- Carries one pneumatic clamp and the seat for its fixed jaw, at a station of a panel gripper.
- Datum: the post's axis (u = 0) and the post's top (z = 0).
- Post saddle: four M8 threads on a 30 mm square round (0, −45); 8 mm dowels at (0, −30) and (0, −60).
- Clamp: its shaft lies at (102, 50). M10 threads at (167, −5) and (117, −50); 10 mm dowels at (117, −5) and (167, −50). Some stations have the clamp on the saddle's side, others on the far side.
- Jaw seat: facing up at z = 72, an M8 screw at u = 7 with an 8 mm dowel 15 mm to either side.
- Load: the jaws press down with 1,200 N at u = −24, up to 28 mm beside the plate's middle. Any give lowers the grip.
- Sixty a year, in a body shop.

Stiffness decides here, because the grip comes from the parts springing apart. A 20 mm plate of 6061-T6 is milled to outline.

Between post and clamp the plate is 71 mm deep. At the clamp's first row of holes it carries 1,200 × 141 = 169 N m; holes and slot leave a modulus of about 10,400 mm³, so that is 16 MPa. The arm under the jaw seat is 48 mm wide. The jaw's 28 mm offset bends it sideways with 34 N m; the 16 and 14 mm bands beside its slot give 30 × 20² / 6 = 2,000 mm³, so 17 MPa.

Two 18 mm wide slots run where stress is low and save about 140 g.

The saddle and clamp holes go right through, so the clamp can sit on either face and one plate serves both kinds of station. Their dowels are tight in the plate. The jaw's dowel holes are 0.03 mm free, so jaws can be exchanged.

The model, in FreeCAD:

```python
"""Clamp plate."""

import math

import FreeCAD as App
import Part
from FreeCAD import Vector

X, Y, Z = Vector(1, 0, 0), Vector(0, 1, 0), Vector(0, 0, 1)
THREAD_PITCH = {4: 0.7, 5: 0.8, 6: 1, 8: 1.25, 10: 1.5, 12: 1.5, 16: 1.5}
CLEAR = {4: 4.5, 5: 5.5, 6: 6.6, 8: 9, 10: 11, 12: 12.5}
LEAD_IN = 0.5
SLIP = 0.03  # a pair of dowels is tight in one piece; the other is reamed this much over, so that spares go on without fitting
PITCH = 30
SADDLE_LENGTH = 90
SQUARE = [(a * PITCH / 2, b * PITCH / 2) for a in (-1, 1) for b in (-1, 1)]  # the four screws of the saddle
PLATE = 20
SIDE_PIVOT = (102, 50)
ANVIL_TOP = 72
SIDE_ANVIL = 7
ROW = 15  # dowel, screw, dowel
HEADS = {
    "Head": dict(screws=[(65, -55), (15, -100)], dowels=[(15, -55), (65, -100)]),
}


def outline(corners, y):
    points = [Vector(a, y, b) for a, b, radius in corners]
    arcs = []
    for i, (a, b, radius) in enumerate(corners):
        corner = points[i]
        u = (points[i - 1] - corner).normalize()
        v = (points[(i + 1) % len(points)] - corner).normalize()
        half = u.getAngle(v) / 2
        reach = radius / math.tan(half)
        middle = corner + (u + v).normalize() * (radius / math.sin(half) - radius)
        arcs.append((corner + u * reach, middle, corner + v * reach))
    edges = []
    for i, arc in enumerate(arcs):
        edges.append(Part.LineSegment(arcs[i - 1][2], arc[0]).toShape())
        edges.append(Part.Arc(*arc).toShape())
    return Part.Face(Part.Wire(edges))


def prism(corners, start, end):
    return outline(corners, start).extrude(Y * (end - start))


def slot(centre, length, width, start, end, along=X):
    c = Vector(centre[0], start, centre[1])
    e = along * ((length - width) / 2)
    s = Y.cross(along) * (width / 2)
    tip = along * (length / 2)
    wire = Part.Wire([
        Part.LineSegment(c - e + s, c + e + s).toShape(),
        Part.Arc(c + e + s, c + tip, c + e - s).toShape(),
        Part.LineSegment(c + e - s, c - e - s).toShape(),
        Part.Arc(c - e - s, c - tip, c - e + s).toShape(),
    ])
    return Part.Face(wire).extrude(Y * (end - start))


def drilled(mouths, way, d, depth):
    return [Part.makeCylinder(d / 2, depth, Vector(m), way) for m in mouths]


def tapped(mouths, way, size, depth):
    core = round(size - THREAD_PITCH[size] + 0.01, 1)
    return drilled(mouths, way, size, depth) + drilled(mouths, way, core, depth + 2.5 * THREAD_PITCH[size])


def reamed(mouths, way, d, depth):
    """A reamed hole with a lead-in chamfer."""
    lead_ins = [Part.makeCone(d / 2 + LEAD_IN, d / 2, LEAD_IN, Vector(m), way) for m in mouths]
    return drilled(mouths, way, d, depth) + lead_ins


def either(centre, along, step=ROW):
    return [Vector(centre) + along * (k * step) for k in (-1, 1)]


def square(centre, a, b):
    return [Vector(centre) + a * u + b * v for u, v in SQUARE]


def block_holes(centre, way, a, b, thick):
    """Four screws on a square, and two dowels between them along b."""
    return drilled(square(centre, a, b), way, CLEAR[8], thick) + reamed(either(centre, b), way, 8, thick)


def station_holes(pivot, anvil):
    """Holes for the screws and dowels to the saddle and to the clamp, and the row for the fixed jaw."""
    head, face = HEADS["Head"], -PLATE / 2
    holes = block_holes((0, face, -SADDLE_LENGTH / 2), Y, X, Z, PLATE)
    holes += drilled([(pivot[0] + x, face, pivot[1] + z) for x, z in head["screws"]], Y, CLEAR[10], PLATE)
    holes += reamed([(pivot[0] + x, face, pivot[1] + z) for x, z in head["dowels"]], Y, 10, PLATE)
    holes += tapped([(anvil, 0, ANVIL_TOP)], -Z, 8, 14)
    holes += reamed(either((anvil, 0, ANVIL_TOP), X), -Z, 8 + SLIP, 12)
    return holes


ANVIL_ARM = [(SIDE_ANVIL + 23, 7, 9), (SIDE_ANVIL + 23, ANVIL_TOP, 1), (SIDE_ANVIL - 25, ANVIL_TOP, 1), (SIDE_ANVIL - 25, 3, 7), (-30, 3, 2), (-30, -72, 4)]

plate = prism([*ANVIL_ARM, (30, -72, 9), (45, -64, 9), (180, -64, 10), (180, 7, 10)], -PLATE / 2, PLATE / 2)
plate = plate.cut(slot((102, -28), 106, 18, -PLATE / 2, PLATE / 2))
plate = plate.cut(slot((SIDE_ANVIL, 27), 48, 18, -PLATE / 2, PLATE / 2, along=Z))
for hole in station_holes(SIDE_PIVOT, SIDE_ANVIL):
    plate = plate.cut(hole)

result = plate.removeSplitter()
Part.show(result)
```
